- Closes one end of a hydraulic oil tank on a construction truck.
- The tank's folded shell is 3 mm sheet. Inside it is 604 wide and 537 high, with 12 mm radii in the two top corners. It is open below and stands on a flat floor plate.
- A 3 mm upright baffle, 480 high from the floor, meets the inner face 60 mm off the middle.
- Load: the tank brim full of oil, vented to air, plus surging as the truck drives.
- No ports, fittings or covers at this end.
- Must stay oil-tight for the truck's life.

A full tank presses with only 0.0046 MPa at the floor, so the question is how far a flat sheet bulges. Over the full 604 mm width a 3 mm strip would see about 93 MPa and bow some 3 mm. Welded to the baffle, its widest free bay is 362 mm. The stress falls to about 34 MPa and the bow to under half a millimetre, which leaves plenty for surging.

So 3 mm S235 is enough, with no folds or ribs. It also matches the shell, and equal thicknesses take the weld's heat evenly.

The blank is laser cut to the shell's inside: 604 x 537, with 12 mm radii at the top corners and square ones at the floor. It sits within the shell's edge and can be welded all round. It has no holes, so its only possible leaks are its welds.

CAD program (build123d, mm):

```python
"""Oil tank end."""

import math
from build123d import *

SHEET = 3
OIL_TANK_Y = (610, 1220)
OIL_TANK_H = 540


def joined(corners):
    """A face from corners, each a list of one point or of the three points of its arc."""
    edges = []
    for here, after in zip(corners, corners[1:] + corners[:1]):
        if len(here) == 3:
            edges.append(Edge.make_three_point_arc(*here))
        if (after[0] - here[-1]).length > 1e-6:
            edges.append(Edge.make_line(here[-1], after[0]))
    face = Face(Wire(edges))
    return face if face.normal_at().Z > 0 else -face


def outline(*points):
    """A face through corners (x, y) or (x, y, radius)."""
    corners = []
    for before, (x, y, *radius), after in zip(points[-1:] + points, points, points[1:] + points[:1]):
        here = Vector(x, y)
        if not radius or not radius[0]:
            corners.append([here])
            continue
        back, on = (Vector(*before[:2]) - here).normalized(), (Vector(*after[:2]) - here).normalized()
        half = math.acos(back.dot(on)) / 2
        leg, crown = radius[0] / math.tan(half), radius[0] / math.sin(half) - radius[0]
        corners.append([here + back * leg, here + (back + on).normalized() * crown, here + on * leg])
    return joined(corners)


def symmetric(*half):
    """Corners of the right half, followed by their mirror images."""
    return [*half, *[(-x, *rest) for x, *rest in reversed(half)]]


def plate(shape, thickness, holes=None, windows=()):
    """A flat piece: its outline, less windows and holes {diameter: spots}, raised from z = 0."""
    with BuildPart() as piece:
        with BuildSketch():
            add(shape)
            if windows:
                add(windows, mode=Mode.SUBTRACT)
            for d, spots in (holes or {}).items():
                with Locations(*spots):
                    Circle(d / 2, mode=Mode.SUBTRACT)
        extrude(amount=thickness)
    return piece.part


y = OIL_TANK_Y
height = OIL_TANK_H
holes = {}
thickness = SHEET

half = (y[1] - y[0]) / 2 - SHEET

result = plate(outline(*symmetric((half, 0), (half, height - SHEET, 12))), thickness, holes)
```
